- Pushes and pulls between a driven nut and a front eye, over a 50 mm stroke.
- Datum: the rod's rear end face, which seats on the nut's shoulder. The eye's shoulder is 55.1 mm ahead.
- Each neighbour offers a plastic spigot, 7.52 mm in diameter and 9.5 long. It has four flats, 0.3 mm deep and 1.6 wide at the bottom, centred 6.5 mm from its shoulder.
- A rotating 5 mm screw runs inside along nearly the whole length.
- Outside, it slides in a 9.1 mm bore.
- Loads: 34 N either way. At full reach, a side load bends it with 1.6 N m about 5 mm from the rear end.
- The eye must stay parallel to a fixed pin.
- 10,000 a year, indoors.

Drawn aluminium tube, 9 mm outside and 7 mm inside, arrives with its sliding surface nearly finished and clears the screw by 1 mm a side. Turning only faces the ends and bores them; anodising then hardens the surface.

Both ends get the same socket, 7.5 mm in diameter, so either end may face the nut. The spigots press in with 0.02 mm of interference. The sockets are 10.1 mm deep and the spigots 9.5, so the shoulders always seat first.

A thread would leave less wall and an eye angle to set. Instead the wall is crimped into the four flats at each end. The ledges cover about 2.4 mm², so 34 N is 14 MPa on the plastic, and a jig fixes the eye's angle.

The socket wall is 0.75 mm thick and lies just where the bending peaks. It sees about 44 MPa, well below this alloy's yield, though the crimp's dents raise that locally.

CAD program (CadQuery, mm):

```python
"""Rod. Along z from its rear end"""

import cadquery as cq

OVERTRAVEL = 0.5  # to each hard stop
EYE_DISTANCE = 102
REAR_EYE_X = 41
FRONT_EYE_X = REAR_EYE_X - EYE_DISTANCE
LEAD_IN, EDGE_BREAK = 0.3, 0.1
TUBE_REAR_X = 7.4
BEARING_W = 3
FLANGE_T = 0.6
BEARING_X = TUBE_REAR_X + FLANGE_T
ROD_D, ROD_BORE = 9, 7  # drawn to h9
SPIGOT_D, SPIGOT_L, CRIMP_AT, CRIMP_W = 7.5, 9.5, 6.5, 1.6  # nut and eye each have a spigot, on which the rod is crimped
NUT_CRIMP = EYE_CRIMP = (4, 0.3, 45)  # number of flats, their depth, angle of the first; shallow, so that the nut's thread stays free
EYE_CENTRE = 4.4
NUT_L = 6
NUT_X = BEARING_X - BEARING_W - OVERTRAVEL
ROD_REAR_X, ROD_TIP_X = NUT_X - NUT_L, FRONT_EYE_X + EYE_CENTRE
ROD_L = ROD_REAR_X - ROD_TIP_X


def half_section(profile):
    """The section of a round piece, from its (radius, z) outline to the axis."""
    return cq.Workplane("XZ").polyline([(0, profile[0][1]), *profile, (0, profile[-1][1])]).close()


def crimp_punches(d, z, flats, depth, angle):
    """Flat punches, evenly spaced round a diameter d."""
    floor = d / 2 - depth
    punch = (
        cq.Workplane("XZ")
        .polyline([(floor, z - CRIMP_W / 2), (floor + CRIMP_W, z - CRIMP_W), (floor + CRIMP_W, z + CRIMP_W), (floor, z + CRIMP_W / 2)])
        .close()
        .extrude(ROD_D / 2, both=True)
        .rotate((0, 0, 0), (0, 0, 1), angle)
    )
    punches = punch
    for i in range(1, flats):
        punches = punches.union(punch.rotate((0, 0, 0), (0, 0, 1), i * 360 / flats))
    return punches


def rod_socket_profile():
    return [(SPIGOT_D / 2 + LEAD_IN, 0), (SPIGOT_D / 2, LEAD_IN), (SPIGOT_D / 2, SPIGOT_L + 2 * LEAD_IN)]


crimped = True

# the same socket in both ends
socket = half_section(rod_socket_profile()).revolve(360, (0, 0, 0), (0, 1, 0))

rod = (
    cq.Workplane("XY")
    .circle(ROD_D / 2)
    .extrude(ROD_L)
    .edges("%CIRCLE")
    .chamfer(EDGE_BREAK)
    .faces(">Z")
    .workplane()
    .hole(ROD_BORE)
    .cut(socket)
    .cut(socket.mirror("XY").translate((0, 0, ROD_L)))
)

if crimped:
    for z, crimp in ((CRIMP_AT, NUT_CRIMP), (ROD_L - CRIMP_AT, EYE_CRIMP)):
        dents = (
            cq.Workplane("XY")
            .circle((SPIGOT_D + ROD_D) / 4)
            .extrude(ROD_L)
            .intersect(crimp_punches(SPIGOT_D, z, *crimp))
        )
        rod = rod.union(dents).cut(crimp_punches(ROD_D, z, *crimp))

result = rod
```
